Design the metal part of a car key: 100,000 a year, each coded. Lengths run from the shoulder toward the tip.

It slides into a keyway 8.14 x 3.14 mm that stops the tip at 29. Behind the shoulder it may be 10 wide, as it passes a 10.6 x 3.3 slot, whose front face lies 6.3 behind the shoulder. It must work either way up and turn with 0.6 N m.

Eight sprung wafers sit at 4.3 and every 2.8 after. Each has a nose 1 mm thick, reaching to 0.65 from the blade's mid-plane, alternately from either face. The key must hold each nose's outer side 1.5 mm beyond its code level. The four levels are 0.3 and 0.9 either side of the middle. Before the key enters, the noses wait up to 3.4 from the middle.

A plastic head will be moulded round the rear end, from 12 behind the shoulder, and must never pull off or twist. The key lives in pockets and in salt spray.

Nickel silver resists pocket wear and salt without plating, and it blanks and mills cleanly. The blank, 8 x 3 mm, is the same for every code. Only the track is milled.

The track is 3 wide, so its wall lies 1.5 from each level, and 1 deep, which clears the noses by 0.15. Both faces carry the same track, so the key works either way up, and a 1 mm web remains between them.

Each cut has a 1.4 mm flat, which leaves 1.4 mm for the ramp to the next. Two levels, 1.2 mm, make a ramp of about 41°. Three would make 52°, so neighbouring cuts differ by two at most. At the tip the track opens to the full 8 mm and picks up noses waiting 3.4 out.

Behind the 10 mm shoulder the tang widens to 26 mm against twist. A dumb-bell hole and two edge notches let the plastic key in.

The model, in CadQuery:

```python
"""Key blade."""

import cadquery as cq

BLADE_W = 8
BLADE_T = 3
BLADE_L = 29
SHOULDER_W = 10
TRACK_W, TRACK_DEPTH, CUT_FLAT, FUNNEL_W = 3, 1, 1.4, BLADE_W
CODE, CODE_STEP, FIRST_CUT, PITCH = (2, 3, 1, 3, 4, 2, 3, 2), 0.6, 4.3, 2.8  # cuts 1 to 4; neighbours differ by two at most
TONGUE_D, TONGUE_W, TONGUE_AT = 5, 2.6, -7
EAR_W, EAR_Y = 0.9, (-13, -10)
TANG, TANG_HOLE_AT = [(5, -14), (10, -14), (13, -36), (11, -41)], -18


def level(cut):
    """How far a cut of the code lies off the middle of the blade."""
    return (cut - 2.5) * CODE_STEP


CUTS = [(level(cut), FIRST_CUT + k * PITCH) for k, cut in enumerate(CODE)]
TRACK = [(x, y + step * CUT_FLAT / 2) for x, y in CUTS for step in (-1, 1)]


def key_track():
    """The milled track: a flat at each cut, and a funnel at the tip."""
    x, y = TRACK[-1]
    floor = (0, 0, BLADE_T / 2 - TRACK_DEPTH)
    funnel = (
        cq.Workplane("XY", origin=floor)
        .polyline([(x - TRACK_W / 2, y), (x + TRACK_W / 2, y), (FUNNEL_W / 2, BLADE_L), (-FUNNEL_W / 2, BLADE_L)])
        .close()
        .extrude(TRACK_DEPTH)
    )
    return (
        cq.Workplane("XY", origin=floor)
        .polyline(TRACK)
        .offset2D(TRACK_W / 2)
        .extrude(TRACK_DEPTH)
        .union(funnel)
    )


def key_blank():
    """The blade before its tracks are cut; the head's plastic keys into the dumb-bell hole and two notches."""
    right = [(BLADE_W / 2, BLADE_L), (BLADE_W / 2, 0), (SHOULDER_W / 2, 0), *TANG]
    ear_x = (SHOULDER_W - EAR_W) / 2
    ear_y = sum(EAR_Y) / 2
    return (
        cq.Workplane("XY")
        .polyline(right + [(-x, y) for x, y in right[::-1]])
        .close()
        .extrude(BLADE_T / 2, both=True)
        .edges("|Z")
        .fillet(0.4)
        .pushPoints([(0, (TONGUE_AT + TANG_HOLE_AT) / 2)])
        .rect(TONGUE_W, TONGUE_AT - TANG_HOLE_AT)
        .extrude(BLADE_T, combine="cut", both=True)
        .pushPoints([(0, TONGUE_AT), (0, TANG_HOLE_AT)])
        .circle(TONGUE_D / 2)
        .extrude(BLADE_T, combine="cut", both=True)
        .pushPoints([(ear_x, ear_y), (-ear_x, ear_y)])
        .rect(EAR_W, EAR_Y[1] - EAR_Y[0])
        .extrude(BLADE_T, combine="cut", both=True)
    )


blade = key_blank()
for side in (0, 180):
    blade = blade.cut(key_track().rotate((0, 0, 0), (0, 1, 0), side))

result = blade
```
